Each of the two cabinets under an operator's desk needs a base and a floor. The cabinet's sheet walls stand on an outline 345 mm wide and 490 mm deep, with their lower edges 25 mm above the shop floor, and a 4.8 mm back plate stands just behind that outline. A 420 x 290 mm plate is welded on inside one of them and carries a computer and power supply, about 10 kg in all. With an operator leaning on the desk, one base carries about 1 kN. Boots and brooms will hit it. 240 are needed a year.

Floor and base can be one piece: a shallow pan turned upside down. The top is the cabinet's floor, and four skirts 25 mm deep stand on the ground.

It measures 506 x 361 mm, 8 mm more than the cabinet on every side. That leaves a ledge for welding the walls, carries the back plate too, and lets boots meet the plinth before the painted walls.

I use 1.9 mm DC01, laser-cut and bent four times. The load spreads over more than 1.6 m of skirt, so 1 kN is nothing to it. The skirts stop about 4 mm short of each corner, so the bends don't collide and no corner has to be closed.

CAD program (build123d, mm):

```python
"""Console plinth. A pan, upside down, with the floor of a cabinet on top. z = 0 is the top face of that floor, and the ground is at z = -25; x runs along the cabinet's depth."""

from build123d import *

SHEET = 1.9


def outline(points, radius=0):
    """A polygon with rounded corners; a third number is that corner's own radius."""
    clockwise = sum(a[0] * b[1] - a[1] * b[0] for a, b in zip(points, [*points[1:], points[0]])) < 0
    with BuildSketch() as shape:
        Polygon(*[point[:2] for point in (points[::-1] if clockwise else points)], align=None)
        for x, y, *own in points:
            if own[0] if own else radius:
                fillet(shape.vertices().sort_by_distance((x, y, 0))[0], own[0] if own else radius)
    return shape.sketch


def folded(points, thickness, radius):
    """The section of bent sheet: one face runs through the points, and the metal lies on their left. radius is the inner one."""
    spots = [Vector(*point[:2]) for point in points]
    ways = [(b - a).normalized() for a, b in zip(spots, spots[1:])]
    near, far = [], []
    for point, spot, before, after in zip(points, spots, [ways[0], *ways], [*ways, ways[-1]]):
        left = Vector(-before.Y - after.Y, before.X + after.X) * (thickness / (1 + before.dot(after)))
        turn, inner = before.cross(after).Z, point[2] if len(point) > 2 else radius
        near.append((spot.X, spot.Y, 0 if abs(turn) < 1e-9 else inner + thickness * (turn > 0)))
        far.append((spot.X + left.X, spot.Y + left.Y, 0 if abs(turn) < 1e-9 else inner + thickness * (turn < 0)))
    return outline(near + far[::-1])


CONSOLE_DEPTH = 490
CABINET_W = 345
PLINTH_H = 25
PLINTH_OUT = 8

length, width = CONSOLE_DEPTH + 2 * PLINTH_OUT, CABINET_W + 2 * PLINTH_OUT
with BuildPart() as pan:
    for plane, across, along in ((Plane.XZ, length, width), (Plane.YZ, width, length)):
        with BuildSketch(plane):
            add(folded([(across / 2, -PLINTH_H), (across / 2, 0), (-across / 2, 0), (-across / 2, -PLINTH_H)], SHEET, SHEET))
        extrude(amount=along / 2 - 2 * SHEET - 0.5, both=True)

result = pan.part
```
